Design the fixed half of a drone arm's folding hinge, for outdoor use. Datum: arm axis above the fold pin; x outward, y across, z up.

- Frame plates: z −61 and −1, ending at x −58; M6 screws at x −124 and −68, y ±24; 6 mm spring pins at y ±24, x −96 (top), −106 (bottom). Side room: y ±31.
- Fold pin: 10 mm, z −26; 16 mm head on the −y side. Hinge stack: y ±21.
- Folded arm rests at x −12, below the pin.
- Two M6 stop screws, y ±11, z 21.5, meet the level arm at x −12.
- Latch links, inner faces y ±14.3, pull an 8 mm pin at x 8, z 42.
- Cables enter through a rubber block, 37 × 61 × 8, at x −122; they leave through a 30 mm passage at z 3.

Lift: 540 N at x 688. Hard landing: 7 kN in the links. Yearly: 1,600.

Lift gives 540 × 0.688 = 370 N m, which the stop screws turn into 7.8 kN, 47.5 mm above the pin. One stiff piece should hold pin, stops and latch in line, so I mill it from a 6061-T6 block; 1,600 a year does not repay a casting die.

The block fills the 60 mm between the plates and is 60 mm wide. Its cheeks are about 9 mm thick. The head's 16 mm bore leaves at least 6 mm of metal round it, so 3.9 kN gives at most 3,900 / (2 × 6 × 8.7) = 37 MPa. The clevis has 0.3 mm of play beside the stack.

A 36 mm channel, open at the tail, squeezes the rubber block by 0.5 mm a side and leaves 12 mm walls for the M6 threads. A 30 mm bore leads the cables out. The gap for the stop screws cuts the upper half of its mouth back to x −24, so a chamfer at x −12 alone would reach only the lower half and leave sharp edges above it, which could chafe the cables. The bore's inner edge at x −21, over which the cables climb from the channel, would be sharp as well. All these edges therefore have a 1 mm chamfer too. The stop screws' seat is cut back to x −24, so their heads and nuts have 12 mm. A 28 mm wide lug carries the latch pin between the links. Side windows save weight.

The part in FreeCAD (millimetres):

```python
"""Arm root."""

import math
import FreeCAD as App
import Part
from FreeCAD import Vector

ARM_Z = 798
PITCH = {3: 0.5, 4: 0.7, 5: 0.8, 6: 1, 8: 1.25}
CORE = {3: 2.5, 4: 3.3, 5: 4.2, 6: 5, 8: 6.8}
THREAD_DEPTH = {4: 10, 6: 15}
LEAD_IN = 0.5
BEAM_H = 60
BEAM_Z0 = 737
BEAM_Z1 = BEAM_Z0 + BEAM_H
PIN_Z = -26
PIN_D = 10
PIN = (0, PIN_Z)
PIN_HEAD_D = 16
CLEVIS_PLAY = 0.3
ROOT_HALF, CLEVIS_HALF, CHEEK_R, STOP_X, HEAD_X, TAIL_X, HEAD_Z = 30, 21, 14, -12, -57, -135, 29
ROOT_Z0, ROOT_Z1 = BEAM_Z0 - ARM_Z, BEAM_Z1 - ARM_Z
ROOT_SCREWS = [(x, y) for x in (-124, -68) for y in (-24, 24)]
ROOT_DOWELS = {side: [(x, -24), (x, 24)] for side, x in ((1, -96), (-1, -106))}  # in the top (1) and the bottom plate (-1), clear of the foam seal on the first and of the landing leg under the second
ROOT_DOWEL = (6, 14)
DOWEL_LEAD_IN = 0.3
TAIL_POCKET, HEAD_POCKET, ROOT_WINDOW, BULKHEAD = 18, 24, (40, 38), 9
STOP_SCREWS = [(-11, 21.5), (11, 21.5)]
STOP_SEAT, STOP_GAP_Z, LUG_FOOT = -24, 4, -44  # the gap takes two spanners from the side, one on the head and one on the nut
WAY_D, WAY_Z, WAY_END, WAY_LIP = 30, 3, HEAD_X + 4, 1  # cable way
ANCHOR = (8, 42)
LATCH_D = 8
LATCH_R = 8.5
LEVER_HALF = 14
X, Y, Z = Vector(1, 0, 0), Vector(0, 1, 0), Vector(0, 0, 1)


def sin(degrees):
    return math.sin(math.radians(degrees))


def cos(degrees):
    return math.cos(math.radians(degrees))


def rod(at, way, d, length, d_end=None):
    if d_end:
        return Part.makeCone(d / 2, d_end / 2, length, Vector(at), way)
    return Part.makeCylinder(d / 2, length, Vector(at), way)


def slab(x0, x1, y0, y1, z0, z1):
    return Part.makeBox(abs(x1 - x0), abs(y1 - y0), abs(z1 - z0), Vector(min(x0, x1), min(y0, y1), min(z0, z1)))


def rounded(box, way, radius):
    """The box with its four edges along way rounded."""
    return box.makeFillet(radius, [e for e in box.Edges if abs(e.tangentAt(e.FirstParameter).dot(way)) > 0.5])


def bore(piece, at, way, d, depth, lead_in=0):
    """The piece with a hole from at along way."""
    piece = piece.cut(rod(at, way, d, depth))
    if lead_in:
        piece = piece.cut(rod(at, way, d + 2 * lead_in, lead_in, d))
    return piece


def drill_depth(size, depth):
    return depth + 3 * PITCH[size]


def tapped(piece, at, way, size, depth):
    """A blind metric thread, with its core hole three pitches deeper."""
    piece = bore(piece, at, way, size, depth)
    return bore(piece, at, way, CORE[size], drill_depth(size, depth))


def across(half, points, through=None):
    """A profile (x, z), extruded by 2 x half and centred on y = 0. Its last side is an arc if it has a point to go through."""
    corners = [Vector(x, -half, z) for x, z in points]
    if through:
        arc = Part.Arc(corners[-1], Vector(through[0], -half, through[1]), corners[0]).toShape()
        outline = Part.Wire(Part.makePolygon(corners).Edges + [arc])
    else:
        outline = Part.makePolygon(corners + corners[:1])
    return Part.Face(outline).extrude(Y * (2 * half))


def tangent(centre, radius, heading):
    return centre[0] + radius * cos(heading), centre[1] + radius * sin(heading)


def lip(x, way, length):
    """A cone that takes WAY_LIP off the cable way's edge at x and opens along way."""
    d = WAY_D - 2 * WAY_LIP
    return rod(Vector(x, 0, WAY_Z) - way * (2 * WAY_LIP), way, d, length, d + 2 * length)


root = across(ROOT_HALF, [(TAIL_X, ROOT_Z0), (-38, ROOT_Z0), tangent(PIN, CHEEK_R, -62), tangent(PIN, CHEEK_R, 26), (STOP_X, HEAD_Z - 4), (STOP_X, HEAD_Z),
                          (HEAD_X, HEAD_Z), (HEAD_X, ROOT_Z1), (TAIL_X, ROOT_Z1)])
corner = Vector(STOP_X, 0, HEAD_Z - 4)
root = root.makeFillet(9, [e for e in root.Edges if e.CenterOfMass.distanceToPoint(corner) < 0.01])
root = root.fuse(rod((0, -ROOT_HALF, PIN_Z), Y, 2 * CHEEK_R, 2 * ROOT_HALF)).removeSplitter()
window_x, window_z = (ROOT_SCREWS[0][0] + ROOT_SCREWS[2][0]) / 2, (ROOT_Z0 + ROOT_Z1) / 2
window = slab(window_x - ROOT_WINDOW[0] / 2, window_x + ROOT_WINDOW[0] / 2, -ROOT_HALF, ROOT_HALF,
              window_z - ROOT_WINDOW[1] / 2, window_z + ROOT_WINDOW[1] / 2)
root = root.cut(rounded(window, Y, 9))
root = root.cut(slab(STOP_X, 2 * CHEEK_R, -CLEVIS_HALF - CLEVIS_PLAY, CLEVIS_HALF, ROOT_Z0, HEAD_Z))

# lug for the links
lug = across(LEVER_HALF, [tangent(ANCHOR, LATCH_R, 90), (STOP_X, ANCHOR[1] + LATCH_R), (LUG_FOOT, HEAD_Z + 4), (LUG_FOOT, HEAD_Z), (STOP_X, HEAD_Z),
                          (STOP_X, ANCHOR[1] - LATCH_R), tangent(ANCHOR, LATCH_R, -90)], tangent(ANCHOR, LATCH_R, 0))
root = root.fuse(lug).removeSplitter()

# the cables' way down to the frame
pocket_x = STOP_X - BULKHEAD
root = root.cut(rounded(slab(pocket_x + TAIL_X - 20, pocket_x, -TAIL_POCKET, TAIL_POCKET, ROOT_Z0, ROOT_Z1), Z, 9))
root = root.cut(rounded(slab(WAY_END, pocket_x, -HEAD_POCKET, HEAD_POCKET, ROOT_Z0, ROOT_Z1), Z, 9))
root = root.cut(slab(STOP_SEAT, 2 * CHEEK_R, -ROOT_HALF, ROOT_HALF, STOP_GAP_Z, ANCHOR[1] - LATCH_R)).removeSplitter()

for y, z in STOP_SCREWS:
    root = tapped(root, (STOP_SEAT, y, z), -X, 6, THREAD_DEPTH[6])
root = bore(root, (STOP_X, 0, WAY_Z), -X, WAY_D, STOP_X - WAY_END, WAY_LIP)
# the stop screws' gap sets the upper half of the mouth back; its arc and the ledges beside it are chamfered in one cut
half, low, rise = WAY_D / 2 - WAY_LIP, STOP_GAP_Z - 2 * WAY_LIP, 40
flare = Part.Face(Part.makePolygon([Vector(WAY_END, -half, low), Vector(WAY_END, half, low), Vector(WAY_END, half + rise, low + rise),
                                    Vector(WAY_END, -half - rise, low + rise), Vector(WAY_END, -half, low)]))
root = root.cut(lip(STOP_SEAT, X, STOP_X - STOP_SEAT + 3 * WAY_LIP).common(flare.extrude(X * -WAY_END)))
# the inner edge, over which the cables climb from the channel
root = root.cut(lip(STOP_X - BULKHEAD, -X, 3 * WAY_LIP).common(slab(STOP_SEAT, STOP_X, -ROOT_HALF, ROOT_HALF, ROOT_Z0, ROOT_Z1)))
root = bore(root, (0, -ROOT_HALF, PIN_Z), Y, PIN_HEAD_D, ROOT_HALF, LEAD_IN)
root = bore(root, (0, 0, PIN_Z), Y, PIN_D, ROOT_HALF)
root = bore(root, (ANCHOR[0], LEVER_HALF, ANCHOR[1]), -Y, LATCH_D, 2 * LEVER_HALF)
for x, y in ROOT_SCREWS:
    root = tapped(root, (x, y, ROOT_Z1), -Z, 6, THREAD_DEPTH[6])
    root = tapped(root, (x, y, ROOT_Z0), Z, 6, THREAD_DEPTH[6])
for side, z in ((1, ROOT_Z1), (-1, ROOT_Z0)):
    for x, y in ROOT_DOWELS[side]:
        root = bore(root, (x, y, z), Z * -side, ROOT_DOWEL[0], BEAM_H / 2, DOWEL_LEAD_IN)

result = root.removeSplitter()
Part.show(result)
```
